Table tennis balls, 40 mm across, wait on a ramp of two parallel beams before they roll into a launcher. Design the beam; left and right are both needed, 6,000 a year in all.

Distances run along the beam from its pivot, up the ramp.

- Pivot: a 2 mm pin, on which it turns freely by hand.
- The beams stand 25 mm apart inside. Balls run on their inner top edges, with the waiting balls at 21, 61 and 101 mm.
- An M3 spacer joins the far ends, beyond the last ball.
- A fixed lug supports the underside, 4.5 mm below the pivot, up to 8.5 mm from it.
- A short root in front of the pivot meets a stop when the ramp is folded. Its corners must swing clear of the upper deck's edge, 10.5 mm from the pivot, and its inner edge passes close under a plate.
- A soft collar, 4.8 mm across, sits on the pin outside the beam's wall.
- Load: 2.5 N at the tip. Longest reach: 155 mm.
- The mould opens straight.

I make the beam symmetrical top to bottom. Turned over, the left one is the right one, and a single mould serves both.

It is 149 mm long, 9 high and 5 wide: 9 mm of root and 140 mm of ramp. The root's corners swing √(9² + 4.5²) = 10.1 mm from the pivot, 0.4 mm clear of the deck. The spacer's hole is at 135 mm, clear of the last ball. The section is a channel with a 1.8 mm web toward the balls and 1.4 mm flanges, closed by five cross ribs. Its pockets open outward, and the first one takes the collar. The mould parts on that outer side, so the edges on which the balls run have no flash.

The tip load bends the beam most at the lug: 2.5 × 132 × 4.5 / 240 = 6 MPa, little for PA6 with 30 % glass.

The pivot's eye is 2.1 mm, with a lead-in on both faces. It belongs to a row of equal holes at 5 mm pitch, which fall between the ribs. At the root the inner edges have a 1 mm bevel, 5 mm long, to pass under the plate.

The model, in CadQuery:

```python
"""Rail. From its root at x = 0; the pockets open at z = 0, the outer side. Turned over, it is the other rail."""

import cadquery as cq

DRAFT = 0.5  # degrees, on moulded walls
LEAD_IN, ROOT_R = 0.3, 0.4  # chamfers at bores; inside corners of mouldings
M3_CLEAR = 3.2
SHAFT_D = 2
ROOT_L, TIP_L = 9, 140  # before and behind the axle; the roots swing clear of the upper deck's edge
RAIL_L = ROOT_L + TIP_L
RAIL_H = 9
RAIL_W = 5
RAIL_WALL, RAIL_WEB, RIB_T, RIB_FIRST, RIB_PITCH, RIBS = 1.4, 1.8, 1.3, 26.5, 25, 5
BEVEL, BEVEL_L = 1, 5  # on the root's inner edges, where they pass under the launch plate
HOLE_PITCH = 5
EYE_D = SHAFT_D + 0.1  # slides on the axle


ribs = [RIB_FIRST + k * RIB_PITCH for k in range(RIBS)]
starts = [RAIL_WALL, *(x + RIB_T / 2 for x in ribs)]
ends = [*(x - RIB_T / 2 for x in ribs), RAIL_L - RAIL_WALL]
depth = RAIL_W - RAIL_WEB

rail = cq.Workplane(origin=(RAIL_L / 2, 0, 0)).rect(RAIL_L, RAIL_H).extrude(RAIL_W, taper=DRAFT)
for x0, x1 in zip(starts, ends):
    outline = cq.Sketch().rect(x1 - x0, RAIL_H - 2 * RAIL_WALL).vertices().fillet(2 * ROOT_R)
    pocket = (
        cq.Workplane(origin=((x0 + x1) / 2, 0, 0))
        .placeSketch(outline)
        .extrude(depth, taper=DRAFT)
        .faces(">Z")
        .edges()
        .fillet(ROOT_R)
    )
    rail = rail.cut(pocket)

rail = (
    rail.faces(">Z")
    .workplane(origin=(0, 0, RAIL_W))
    .pushPoints([(x, 0) for x in range(ROOT_L - HOLE_PITCH, RAIL_L - HOLE_PITCH, HOLE_PITCH)])
    .hole(EYE_D)
    .faces(">Z")
    .workplane(origin=(0, 0, RAIL_W))
    .pushPoints([(RAIL_L - HOLE_PITCH, 0)])
    .hole(M3_CLEAR)
)
rail = rail.cut(
    cq.Workplane(
        obj=cq.Solid.makeCone(EYE_D / 2, EYE_D / 2 + LEAD_IN, LEAD_IN, cq.Vector(ROOT_L, 0, RAIL_W - LEAD_IN))
    )
)
rail = rail.cut(
    cq.Workplane(obj=cq.Solid.makeCone(EYE_D / 2 + LEAD_IN, EYE_D / 2, LEAD_IN, cq.Vector(ROOT_L, 0, depth)))
)
bevels = (
    cq.Workplane("YZ")
    .pushPoints([(-RAIL_H / 2, RAIL_W), (RAIL_H / 2, RAIL_W)])
    .polygon(4, 2 * BEVEL)
    .extrude(BEVEL_L)
)

result = rail.cut(bevels)
```
